- Job: tie the two side plates of a patrol robot's frame together at the bottom, and hold up the belly plate that carries the battery.
- Datum: the robot's middle line, on the top face of the belly plate.
- Side plates: 5052 aluminium, 3 mm thick, inner faces 117 mm to each side. Their lower edges lie on the datum plane and may be notched.
- Belly plate: 3 mm thick, below the datum plane. M6 x 12 screws come up through it at -85, 0 and +85 mm across.
- The battery's end stands 18 mm from the line of screws at the nearest bar.
- Load: the plate runs on over three bars, so the worst one is taken to carry the battery's whole weight, 200 N at rest and 600 N over a kerb.
- Wet from below, -20 to +40 C.
- 300 a year.

The bar has to span 234 mm and give three M6 screws enough thread. I saw it from 20 x 12 mm flat bar in 6061-T6, which welds to the side plates. At 240 mm long it ends flush with their outer faces, so it can lie in notches that locate it for welding.

The 12 mm height gives the screws 9 mm of thread after the 3 mm plate. With all 600 N at mid-span, the bending moment is 600 x 234 / 4 = 35,100 Nmm. Across the middle hole the section is (20 - 6) x 12² / 6 = 336 mm³, so the stress is 104 MPa, well away from the welds. The 20 mm width keeps 8 mm from the battery.

The three holes are drilled and tapped after welding, so that weld shrinkage can't shift them. Powder coat keeps the wet off, with the threads masked.

The model, in CadQuery:

```python
"""Low bar."""

import cadquery as cq

PLATE_Y = 117
PLATE_T = 3
LOW_BAR = (20, 2 * (PLATE_Y + PLATE_T), 12)
BELLY_SCREW_Y = (-85, 0, 85)

screws = BELLY_SCREW_Y
length = LOW_BAR[1]

result = (
    cq.Workplane("XY")
    .box(LOW_BAR[0], length, LOW_BAR[2], centered=(True, True, False))
    .faces(">Z")
    .workplane(origin=(0, 0, 0))
    .pushPoints([(0, y) for y in screws])
    .hole(6)
)
```
